- Middle wall of a lift-out mist unit. 120 a year.
- Datum: unit's axis and underside, z up, front at −y, mm.
- Below, at z 182: a wall of 260 x 266 outside, corner radius 35, with a locating belt inside that stands 6 up and is 252.6 x 258.6.
- Above, at z 479: a collar, 247.6 x 253.6 outside, same radius, cemented on.
- Hand openings, 142 x 35, centred on z 479 at front and both sides; cups are cemented behind them.
- Pins, 6 mm, enter both sides at (y 71, z 446) and (y 60, z 382).
- Back: connector, 40 x 22, floating 2, at (x −72.5, z 459). The fan's air enters here too; it leaves by 570 mm².
- Front: humidity sensor behind the wall at z 211 needs room air.
- Neighbouring walls: x ±133.5, y 136.
- Hands pull with up to 100 N. Splashes of weak acid.

A tapered wall 297 mm tall would thin badly if it were vacuum-formed, and an injection mould makes no sense for 120 a year. I cut 3 mm ABS flat by laser, with every opening already in it, and bend the four corners hot over a form. The ends meet in one welded seam in the middle of the back, where it isn't seen.

The sides lean in by 1.2 degrees, which joins the lower outline to the collar's. The lower edge slips over the belt with 0.7 mm of play and lifts off for service.

The top edge runs through the middle of the hand openings, so this part has their lower halves, and the cups bridge the joint. The pins get 8 mm holes and the connector a 46 x 27 mm window. Ten slots of 6 x 22 mm let in the air; their 1,240 mm² is over twice the outlet's. A 13 mm hole serves the sensor.

CAD program (build123d, mm):

```python
"""Upper housing."""

import math
from build123d import *

STOUT = 3.04
PLATE = 4.76
SKIN = 3  # ABS and acrylic sheet
FLOOR_Z = 70
FLOOR_TOP = FLOOR_Z + PLATE
FRAME_POST_L = 230
SLOT_POST_L = 57
DECK_Z = FLOOR_TOP + FRAME_POST_L
DECK_TOP = DECK_Z + PLATE
TOP_DECK_Z = DECK_TOP + SLOT_POST_L
TOP_DECK_TOP = TOP_DECK_Z + PLATE
SPACER_L = 15
SEAM = 0.5
EYE_D = 13
TOWER_Z = TOP_DECK_TOP + SPACER_L
TOWER_FLOOR = TOWER_Z + STOUT
BAR_END = 103
BAR_TIP = 12
BARS = {"upper": (899, 120), "middle": (835, 127), "lower": (771, 138)}  # the bars that carry the pins: height over the ground under the robot, and length
DOCK_X = -72.5
DOCK = (40, 26, 22)
DOCK_WINDOW = (46, 27)
UNIT_Y, UNIT_W, UNIT_L, UNIT_CORNER, UNIT_TAPER = -83, 260, 266, 35, 1.2
TRAY_FLOOR = 9
UNIT_SEAM, UNIT_RIM = 182, 519
PIN_HOLE = 8  # for the 6 mm pins, which are the tips of clamp screws
HANDLE, HANDLE_Z = (142, 35), 479
SENSOR_Z = 211
INLET_SLOT, INLET_SLOTS, INLET_ROWS = (6, 22), range(-30, 80, 12), 30  # one row on each side of the collar's seam
TANK = (236, 196, 310)
TANK_TOP = TRAY_FLOOR + TANK[2]
PAD, PAD_SQUEEZE = (44, 66, 10), 3  # a sponge pad inside the unit, and its squeeze; it counts toward the connector's height
CHAMBER = (154, 176, 110)
CHAMBER_Z = TANK_TOP + PAD[2] - PAD_SQUEEZE
GASKET_T, GASKET_SQUEEZE = 3, 1  # a sponge gasket inside the unit, which counts likewise
MIST_DECK, MIST_DECK_Z = (230, 244, 10), CHAMBER_Z + CHAMBER[2] + GASKET_T - GASKET_SQUEEZE
MIST_DECK_TOP = MIST_DECK_Z + MIST_DECK[2]
DOCK_Z = MIST_DECK_TOP + DOCK[2] / 2
UP = (Align.CENTER, Align.CENTER, Align.MIN)
Y = Vector(0, 1, 0)
Z = Vector(0, 0, 1)
SIDES = (1, -1)


def tan(degrees):
    return math.tan(math.radians(degrees))


def polar(radius, bearing):
    return radius * math.sin(math.radians(bearing)), radius * math.cos(math.radians(bearing))


def frustum(w, l, h, corner, taper):
    """A block on z = 0 that narrows upward, with uprights of one radius."""
    with BuildPart(mode=Mode.PRIVATE) as block:
        with BuildSketch():
            Rectangle(w, l)
        extrude(amount=h, taper=taper)
        fillet([e for e in block.edges() if abs(e.tangent_at().Z) > 0.5], corner)
    return block.part


CLAMP_SCREWS = [(BAR_END - length + BAR_TIP, z) for z, length in BARS.values()]


def on_housing(bearing, z, depth=0):
    """The housing's outer face there, or depth behind it: z outward, y up."""
    out, lean = Vector(*polar(1, bearing)), tan(UNIT_TAPER) * (z > UNIT_SEAM)
    half = (UNIT_W if bearing % 180 else UNIT_L) / 2 - (z - UNIT_SEAM) * lean
    return Plane(out * half + Z * z, Z.cross(out), out + Z * lean).offset(-depth)


low = UNIT_SEAM
high = HANDLE_Z

tall = UNIT_RIM - UNIT_SEAM
with BuildPart(mode=Mode.PRIVATE) as housing:
    with Locations((0, 0, UNIT_SEAM)):
        add(frustum(UNIT_W, UNIT_L, tall, UNIT_CORNER, UNIT_TAPER))
        add(frustum(UNIT_W - 2 * SKIN, UNIT_L - 2 * SKIN, tall, UNIT_CORNER - SKIN, UNIT_TAPER), mode=Mode.SUBTRACT)
    with Locations((0, UNIT_L / 2, UNIT_SEAM)):
        Box(SEAM, UNIT_L / 4, tall, align=UP, mode=Mode.SUBTRACT)  # welded seam
    with BuildSketch(*[on_housing(b, HANDLE_Z) for b in (90, 180, 270)]):
        SlotOverall(*HANDLE)
    with BuildSketch(on_housing(180, SENSOR_Z)):
        Circle(EYE_D / 2)  # room air reaches the humidity sensor here
    with BuildSketch(*[on_housing(90 * s, z - TOWER_FLOOR).shift_origin(on_housing(90 * s, z - TOWER_FLOOR).origin + Y * (y - UNIT_Y)) for s in SIDES for y, z in CLAMP_SCREWS]):
        Circle(PIN_HOLE / 2)
    with BuildSketch(on_housing(0, DOCK_Z)):
        with Locations((-DOCK_X, 0)):
            RectangleRounded(*DOCK_WINDOW, 4)
    with BuildSketch(on_housing(0, HANDLE_Z)):
        with Locations(*[(-x, INLET_ROWS / 2 * s) for x in INLET_SLOTS for s in SIDES]):
            SlotOverall(INLET_SLOT[1], INLET_SLOT[0], rotation=90)  # the fan's air
    extrude(amount=2 * SKIN, both=True, mode=Mode.SUBTRACT)
    with Locations((0, 0, low)):
        Box(2 * UNIT_W, 2 * UNIT_L, high - low, align=UP, mode=Mode.INTERSECT)

result = housing.part
```
